Users watch a pipetting robot through the front of its hood, which must let them see in but stop the UV-C that disinfects the interior. The pane follows an arc of 880 mm radius, foremost 236 mm above the bench, and closes the 540 mm wide front from 94 mm up to the roof at 450 mm, where the case's corners have a 30 mm radius; the hood's 5 mm roof and side windows end against its back, two strips 20 mm high lie behind its lower edge, and the fixed sill ends about 3 mm below it. A handle recess 152 mm wide, with 22 mm corners, opens through it in the middle up to 170 mm above the bench, and passes a pull of up to 40 N into the pane through a border 25 mm wide behind it; cleaning is with water, and 300 are needed a year.

Clear sight and a stop for UV-C point to acrylic, here 5 mm thick and tinted blue. It can be cleaned only with water, as the brief allows.

I laser-cut the outline and bend the sheet hot over a form. The pane curves one way only, so the form is a plain arc and the thickness stays even. Its back then has a radius of 875 mm, to which the edges of roof and sides are trimmed. The pane reaches out to the case's outline at roof and sides, so those edges can be cemented against its back.

The opening for the handle is a notch, 152 mm wide and 76 mm high, that runs out through the lower edge. Its upper corners have a 22 mm radius, because a sharp inner corner in acrylic would invite a crack where the hood is pulled. The recess's border is bonded over about 8,000 mm², so 40 N gives only 0.005 MPa and no screw holes are needed in the acrylic.

CAD program (build123d, mm):

```python
"""Front pane."""

import math
from build123d import *

WIDTH = 540
HEIGHT = 450
BOTTOM = 22
SKIN = 5
TOP_R = 30
LOW_R = 38
BOW_R, BOW_Z = 880, 236  # the front is one arc, foremost at this height
SEAM = 2
SEAM_Z = 93
DISH_Y = 76
DISH_Z = (57, 170)
DISH_R = 22
SILL_BACK = 82
HOOD_Z = SEAM_Z + SEAM / 2
X = Vector(1, 0, 0)
Y = Vector(0, 1, 0)
CUT = Mode.SUBTRACT


def both(v):
    return -v, v


def mid(pair):
    return (pair[0] + pair[1]) / 2


def bow(z, behind=0):
    """The x of the front's arc at a height, or of a like arc further back."""
    return BOW_R - math.sqrt((BOW_R - behind) ** 2 - (z - BOW_Z) ** 2)


def span(a, b, r=0, mode=Mode.ADD):
    """A rectangle over two ranges."""
    with Locations((mid(a), mid(b))):
        RectangleRounded(a[1] - a[0], b[1] - b[0], r, mode=mode) if r else Rectangle(a[1] - a[0], b[1] - b[0], mode=mode)


def round_off(sketch, r, *near):
    fillet([sketch.vertices().sort_by_distance((*p, 0))[0] for p in near], r)


def section(inset=0):
    """The case seen from the front, as (y, z)."""
    with BuildSketch() as outline:
        span(both(WIDTH / 2 - inset), (BOTTOM + inset, HEIGHT - inset))
        round_off(outline, TOP_R - inset, *[(y, HEIGHT) for y in both(WIDTH / 2)])
        round_off(outline, LOW_R - inset, *[(y, BOTTOM) for y in both(WIDTH / 2)])
    return outline.sketch


def bowed(outline, behind):
    """A sheet bent to the front's arc, trimmed square to a front outline."""
    arc = Edge.make_three_point_arc(*[(bow(z, behind), -WIDTH, z) for z in (0, BOW_Z, 2 * BOW_Z)])
    face = (Face.extrude(arc, Y * 2 * WIDTH) & extrude(Plane.YZ.offset(-1) * outline, SILL_BACK, mode=Mode.PRIVATE)).face()
    return Solid.thicken(face, SKIN, normal_override=X)


with BuildSketch() as outline:
    add(section())
    span(both(WIDTH), (0, HOOD_Z), mode=CUT)
    span(both(DISH_Y), DISH_Z, DISH_R, CUT)

result = bowed(outline.sketch, 0)
```
